Please close the open end of a 200 W wheel motor and help to cool it. The cover sits on the outer face of the fork leg, 46 mm from the steering axis, in a 66 mm bore.

Measured outward from that face:
- encoder board and screw heads reach 8, within 18 of the axle's centre;
- the motor's end shield, 61.06 across, ends at the face, inside the bore; the axle part behind it starts 2 mm in;
- four M4 x 30 screws on a radius of 37.5, at 45 degrees to the vertical, go through cover and leg into the axle and hold all three. The leg is 13 thick, the thread behind it 11;
- the motor's socket points upward. Its neck is 10 wide, reaches 11 out, and has a collar inside radius 26 and one outside 41. It stays on its leads.

As the wheel steers, the cover swings past a bracket 72 mm from the steering axis, whose lower end is 22 above the axle. Indoors; 600 a year.

A round cover that conducts heat and carries a few cuts: turned from 6061-T6, then milled. It is 82 mm across, because the socket's outer collar sits at radius 41, and 18 mm deep. The outer 5 mm are cut back to a length of 62 mm, so its corners swing at just under 72 mm from the steering axis, and clear the bracket's lower end by over 1 mm.

A spigot of 65.9 mm centres it 1.7 mm deep in the leg, round the end shield. Inside, a 54 mm bore runs 11 mm out, 3 mm past the screw heads.

The outer 7 mm form the roof. Eight grooves, 5 wide and 5 deep at a pitch of 9, leave fins 4 mm thick and 2 mm of closed roof. They lie along the wheel's travel, so that driving moves air through them.

The screw seats are sunk to 7 mm from the leg; an M4 x 30 then reaches 10 mm into the axle. A 10 mm notch, open toward the leg, lets the cover slide over the socket without unplugging a lead.

The part in FreeCAD (millimetres):

```python
"""Fin cover. z runs along the axle from the steering axis: the leg's outer face is at -46, and outward is -z. +x points down."""

import FreeCAD as App
import Part
from FreeCAD import Vector
from math import cos, radians, sin

CLEAR = {2.5: 2.9, 3: 3.4, 4: 4.5, 5: 5.5, 6: 6.6, 8: 9, 12: 13.5}  # ISO 273 medium


def polar(r, angle):
    return r * cos(radians(angle)), r * sin(radians(angle))


def circle_of(count, r, first=0):
    return [polar(r, first + 360 * k / count) for k in range(count)]


LEG_OUT = -46
AXLE_BORE = 66
FIN_TIP, FIN_DEEP, FIN_PITCH, FIN_GAP, FIN_GAPS, FIN_L, FIN_EDGE = -64, 5, 9, 5, 8, 62, 4
COVER_D, COVER_SCREW_SEAT, COVER_SCALLOP = 82, -53, 10
COVER_BORE, COVER_FLOOR, COVER_NOTCH = 54, -57, 10  # the cover slides over the drive's socket, which stays on the leads
AXLE_SCREW_R = 37.5
AXLE_SCREWS = circle_of(4, AXLE_SCREW_R, 45)
FIN_COVER = ([(COVER_D, FIN_TIP), (AXLE_BORE - 0.1, LEG_OUT)], [(0, FIN_TIP), (COVER_BORE, COVER_FLOOR), (61.2, LEG_OUT - 0.3)], -44.3)


def holes(points, d, low, high):
    return [Part.makeCylinder(d / 2, high - low, Vector(x, y, low)) for x, y in points]


def stepped(steps, end, outward, edge, first_edge=None):
    """One side of a turned section as (radius, z), with a lead-in chamfer on every outer corner."""
    zs = [z for _, z in steps] + [end]
    points = []
    for k, (d, _) in enumerate(steps):
        for z, other, way in ((zs[k], k - 1, 1), (zs[k + 1], k + 1, -1)):
            at_end = not 0 <= other < len(steps)
            rise = 9 if at_end else outward * (d - steps[other][0]) / 2
            size = min(edge, rise * 0.4, (zs[k + 1] - zs[k]) * 0.3) if d and rise > 0.3 else 0
            if at_end and way > 0:
                size = first_edge or size
            corner = [(d / 2 - outward * size, z), (d / 2, z + way * size)] if size else [(d / 2, z)]
            points += corner[::way]
    return points


def turned(shape, edge=0.5, first_edge=None):
    outside, bore, end = shape
    corners = stepped(outside, end, 1, edge, first_edge) + stepped(bore, end, -1, edge)[::-1]
    points = [Vector(r, 0, z) for r, z in corners]
    face = Part.Face(Part.makePolygon(points + points[:1]))
    return face.revolve(Vector(0, 0, 0), Vector(0, 0, 1), 360)


def slot(width, inner, outer, low, high, angle):
    """A slot with round ends that lies from radius inner to radius outer, at an angle from +x."""
    r = width / 2
    start, stop = inner + r, outer - r
    wire = Part.Wire([
        Part.LineSegment(Vector(start, -r, low), Vector(stop, -r, low)).toShape(),
        Part.Arc(Vector(stop, -r, low), Vector(outer, 0, low), Vector(stop, r, low)).toShape(),
        Part.LineSegment(Vector(stop, r, low), Vector(start, r, low)).toShape(),
        Part.Arc(Vector(start, r, low), Vector(inner, 0, low), Vector(start, -r, low)).toShape(),
    ])
    solid = Part.Face(wire).extrude(Vector(0, 0, high - low))
    return solid.rotated(Vector(0, 0, 0), Vector(0, 0, 1), angle)


FIN_GROOVES = [(k - (FIN_GAPS - 1) / 2) * FIN_PITCH for k in range(FIN_GAPS)]

cover = turned(FIN_COVER, first_edge=FIN_EDGE)

grooves = [Part.makeBox(FIN_GAP, COVER_D, FIN_DEEP, Vector(x - FIN_GAP / 2, -COVER_D / 2, FIN_TIP)) for x in FIN_GROOVES]
sides = [Part.makeBox(COVER_D, FIN_L, FIN_DEEP, Vector(-COVER_D / 2, y - FIN_L / 2, FIN_TIP)) for y in (-FIN_L, FIN_L)]
cover = cover.cut(grooves[0].multiFuse(grooves[1:] + sides).removeSplitter()).removeSplitter()

for k in range(4):
    cover = cover.cut(slot(
        COVER_SCALLOP,
        AXLE_SCREW_R - COVER_SCALLOP / 2,
        AXLE_SCREW_R + COVER_SCALLOP * 3 / 2,
        FIN_TIP,
        COVER_SCREW_SEAT,
        45 + 90 * k,
    ))
for hole in holes(AXLE_SCREWS, CLEAR[4], COVER_SCREW_SEAT, LEG_OUT):
    cover = cover.cut(hole)

lead_way = slot(COVER_NOTCH, 0, COVER_D, COVER_FLOOR, FIN_COVER[2], 180)
cover = cover.cut(lead_way).removeSplitter()

result = cover
Part.show(result)
```
